When a robot's turret turns past its range, this piece under the turret must hit a fixed steel bar and stop it. It sits 202 mm from the turning axis, in a solid boss 44 mm across and 46 mm high above the turret's lower face. The turret's outer face cuts this boss off 13 mm from the piece's middle. Below the lower face, the bar begins at 10 mm, and a block passes underneath at 26 mm. A fixed drum of 188.5 mm radius stands on the inside. On its way the piece also pushes a switch roller whose middle is 5.5 mm below the face. The drive presses with 8 kN; in a crash the bar gives way at about 20 kN, and this piece must survive that from either side. 500 a year.

The blow may come from both sides and a roller has to ride over the piece, so a plain round pin does everything. It needs no orientation.

It stands 22 mm out of the turret. That overlaps the bar by 12 mm and leaves 4 mm over the block below. The force acts about 16 mm from the face, so a crash bends the pin with 20 kN × 16 mm = 320 N m. At 20 mm diameter that is 407 MPa, which heat-treated 42CrMo4 bears elastically. A 15 mm pin would see about 970 MPa and bend before the bar did. On the inside, 20 mm still clears the drum by 3.5 mm. On the outside it leaves only 3 mm of iron, but the blow goes sideways, where the boss is 12 mm thick.

The pin is turned from heat-treated bar and ground 0.04 mm over its reamed hole. It is pressed in 34 mm deep, so friction alone holds it. A 1 mm chamfer at each end starts the press.

The part in CadQuery (millimetres):

```python
"""Stop dog. z = 0 is the pressed-in end and z points down; the turret's lower face lies at z = 34."""

import cadquery as cq

PRESS = 0.04  # on a pressed pin or ring
DOG_HOLE = (20, 34)  # diameter, depth

d, depth = DOG_HOLE
result = (
    cq.Workplane("XY")
    .circle((d + PRESS) / 2)
    .extrude(depth + 22)
    .faces("<Z or >Z")
    .edges()
    .chamfer(1)
)
```
